A hollow shaft for a small stepper motor, with a lead screw passing through it. Heights are from its lower end.

- Bearings: 12 mm bore, 5 mm wide, at 0 to 5 and 34 to 39 mm. The upper one takes the thrust on its inner ring, which is 14.9 mm outside.
- Rotor: 13 mm H7 bore, at 6.5 to 32.5 mm, pressed on from below with retaining compound. A loose 1.5 mm spacer fills the gap under it.
- The rotor runs with a 0.1 mm air gap.
- Drive nut: 9.53 mm js7, 16 mm long, at 16 to 32 mm. Its upper end has a chamfer, 0.3 mm on the radius and 1 mm long. It pushes up with 400 N at most and passes 0.25 N m. A worn nut must come out without taking off rotor or bearings.
- Screw: 6.35 mm, greased.
- 300 a year.

With an air gap of only 0.1 mm, everything has to be concentric. Free-cutting brass lets both journals, the rotor's seat and the nut's seat be turned in one chucking.

The outside steps from 12 mm k5 journals (turned to 12.001 to 12.009 mm, though drawn at 12.01 mm) to a 13.03 mm rotor seat and a 14.8 mm collar at 32.5 to 34 mm. The collar locates the rotor and passes thrust to the upper bearing; being under 14.9 mm, it touches only the inner ring. The lower journal runs on up to 6.6 mm, so the spacer slips over it.

The nut's seat is 9.5 mm H7 and ends in a shoulder at 32 mm. The nut's chamfered end bears there on about 18 mm², so 400 N gives 22 MPa.

Above the shoulder the bore narrows to 7.5 mm. That clears the screw and lets a drift push the nut out downwards. Below the seat it opens to 9.7 mm, wide enough for the nut to pass freely and a place to hold grease.

The model, in FreeCAD:

```python
"""Rotor sleeve."""

import FreeCAD as App
import Part
from FreeCAD import Vector

LEAD_IN = 0.4  # chamfer of bores, seats and shaft ends
STACK_H = 31
ROTOR_BORE = 13
CAP_H, CAP_RECESS = 6.25, 0.75
RING_H = 2
PAIR_H = 2 * (CAP_H - CAP_RECESS) + RING_H
ROTOR_Z = STACK_H / 2 - PAIR_H
BEARING_BORE = 12
BEARING_W = 5
BEARING_IN = 1  # each bearing reaches so far into the motor's stator, STACK_H high; ROTOR_Z and the bearings' Z count from its lower end
LOWER_BEARING_Z, UPPER_BEARING_Z = BEARING_IN - BEARING_W, STACK_H - BEARING_IN
SLEEVE_L = UPPER_BEARING_Z + BEARING_W - LOWER_BEARING_Z
JOURNAL_D, CAP_SEAT_D = BEARING_BORE + 0.01, ROTOR_BORE + 0.03  # journals are turned to k5, 12.001 to 12.009; the seat is held within 0.005, for the rotor's H7 bore
COLLAR_D, COLLAR_H = 14.8, ROTOR_Z - BEARING_IN  # collar above the rotor, spacer below it
NUT_SEAT, NUT_L, NUT_Z = 9.5, 16, 16  # H7, from the sleeve's lower end
SLEEVE_NECK, SLEEVE_MOUTH = 7.5, 9.7  # a drift through the neck pushes a worn nut out; the mouth holds grease


def half_section(points):
    """The (radius, height) outline of a round piece, ready to revolve about Z."""
    corners = [Vector(r, 0, z) for r, z in points]
    return Part.Face(Part.makePolygon(corners + corners[:1]))


COLLAR_Z = SLEEVE_L - BEARING_W - COLLAR_H
CAP_SEAT_Z = BEARING_W + COLLAR_H + 0.1
SLEEVE_LOWER = [(JOURNAL_D / 2 - LEAD_IN, 0), (JOURNAL_D / 2, LEAD_IN), (JOURNAL_D / 2, CAP_SEAT_Z),
                (CAP_SEAT_D / 2, CAP_SEAT_Z + 1), (CAP_SEAT_D / 2, COLLAR_Z), (COLLAR_D / 2, COLLAR_Z)]
SLEEVE_UPPER = [(JOURNAL_D / 2 - LEAD_IN, SLEEVE_L), (JOURNAL_D / 2, SLEEVE_L - LEAD_IN),
                (JOURNAL_D / 2, SLEEVE_L - BEARING_W), (COLLAR_D / 2, SLEEVE_L - BEARING_W)]
SLEEVE_BORE = [(SLEEVE_MOUTH / 2 + LEAD_IN, 0), (SLEEVE_MOUTH / 2, LEAD_IN), (SLEEVE_MOUTH / 2, NUT_Z - 0.5), (NUT_SEAT / 2, NUT_Z), (NUT_SEAT / 2, NUT_Z + NUT_L)]

neck = [(SLEEVE_NECK / 2, SLEEVE_L), (SLEEVE_NECK / 2, NUT_Z + NUT_L)]
sleeve = half_section(SLEEVE_LOWER + SLEEVE_UPPER[::-1] + neck + SLEEVE_BORE[::-1]).revolve(Vector(0, 0, 0), Vector(0, 0, 1), 360)

result = sleeve
Part.show(result)
```
